Slack in a skateboard wheel's bearing is taken up by screwing this piece along the 5/16-24 end of its axle. Ten balls of 4.76 mm roll on it, touching at 45 degrees; from their centres, on a circle of 16.2 mm, a locking washer 14 mm across bears 7 mm further out. The wheel leaves a round space at least 22.5 mm across for a socket, which comes from outside over that washer and a nut 12.7 mm across flats. The race round the balls ends 2.5 mm out from their centres. This row takes nearly the whole 500 N on the wheel. Oil and some grit; 80,000 a year.

The piece is race and adjusting nut in one. Hexagon bar, 15 across flats, gives the spanner faces for free. That size lets a 15 mm socket pass over washer and nut, and the socket still fits the 22.5 mm space.

The steel is 16MnCr5. The thread is tapped first and plugged in the furnace, so that it takes no hard case; track and back are then ground.

It is 8 mm long: 7 from back to ball centres and 1 of nose. The hexagon fills the first 4, so it stays outside the race's rim. The track's radius of 2.5 is just over the ball's, and its shoulder is 14.6 across. One turn moves the cone 1.06 mm, so an eighth of a turn sets about 0.13 mm of play.

The model, in FreeCAD:

```python
"""Outer cone."""

from math import cos, radians, sin

import FreeCAD as App
import Part
from FreeCAD import Vector

AXLE_D = 7.94
BALL_D = 4.76
TRACK_R = 2.5
CONTACT_ANGLE, END_PLAY = 45, 0.1
CUP_BORE = 21
CONE_D = 14.6
CONE_NOSE = 1
CONE_AF, CONE_HEX_H, OUTER_CONE_L = 15, 4, 7
TRACK_SHIFT = (TRACK_R - BALL_D / 2) * cos(radians(CONTACT_ANGLE))  # from a ball's centre to a track's, radially
TRACK_DEPTH = TRACK_R - (TRACK_R - BALL_D / 2) * sin(radians(CONTACT_ANGLE)) + END_PLAY / 4  # from a ball's centre to the floor of its cup or cone
BALL_CIRCLE_R = CUP_BORE / 2 - TRACK_R + TRACK_SHIFT
NOSE_R = BALL_CIRCLE_R + TRACK_SHIFT - TRACK_R


def cone(length, bore):
    """An inner race: its back on z = 0, the centres of its balls on z = length."""
    floor = Vector(0, 0, length - TRACK_DEPTH)
    groove = Part.makeCylinder(NOSE_R + CONE_D, CONE_D, floor).cut(
        Part.makeCylinder(NOSE_R, CONE_D, floor)
    )
    rims = [e for e in groove.Edges if isinstance(e.Curve, Part.Circle)]
    groove = groove.makeFillet(TRACK_R, rims)
    return (
        Part.makeCylinder(CONE_D / 2, length + CONE_NOSE)
        .cut(Part.makeCylinder(bore / 2, length + CONE_NOSE))
        .cut(groove)
    )


corner_r = CONE_AF / cos(radians(30)) / 2
corners = [
    Vector(corner_r * cos(radians(60 * i)), corner_r * sin(radians(60 * i)), 0)
    for i in range(6)
]
hexagon = (
    Part.Face(Part.makePolygon(corners + corners[:1]))
    .extrude(Vector(0, 0, CONE_HEX_H))
    .cut(Part.makeCylinder(AXLE_D / 2, CONE_HEX_H))
)
race = cone(OUTER_CONE_L, AXLE_D).fuse(hexagon).removeSplitter()  # tapped 5/16-24 UNF

result = race
Part.show(result)
```
